- Identifies a compact air cylinder by part number, batch and maximum pressure, so that a rental workshop can sort returned units.
- It belongs on the barrel's port side: a flat anodised surface 35 mm wide and 45.4 mm long.
- The air fittings are in the end caps beyond this surface; the label must not cross the joints.
- Handling with oily gloves, wiping with mild cleaner, -20 to +80 °C.
- It carries no load, but must not catch when the unit slides into a bracket.
- 5,000 a year, with batch data that changes.

Batch data changes, so a printed film suits better than marking built into a tool. Polyester (PET) withstands oil and wiping, and a self-adhesive backing needs no holes in the barrel.

The label is 20 × 16 mm. That leaves room for three lines of text and fits well inside the 35 × 45.4 mm surface, clear of both joints.

At 0.1 mm thick it hardly stands above the metal, so a bracket edge has little to catch. The corners have a 0.5 mm radius because a sharp corner lifts first when wiped. A simple steel-rule die cuts this outline from strip.

CAD program (OpenSCAD, mm):

```openscad
// Label.

$fn = 96;

LABEL_SIZE = [20, 16];
LABEL_THICK = 0.1;
LABEL_R = 0.5;

linear_extrude(LABEL_THICK)
    offset(r = LABEL_R)
        square([LABEL_SIZE.x - 2 * LABEL_R, LABEL_SIZE.y - 2 * LABEL_R], center = true);
```
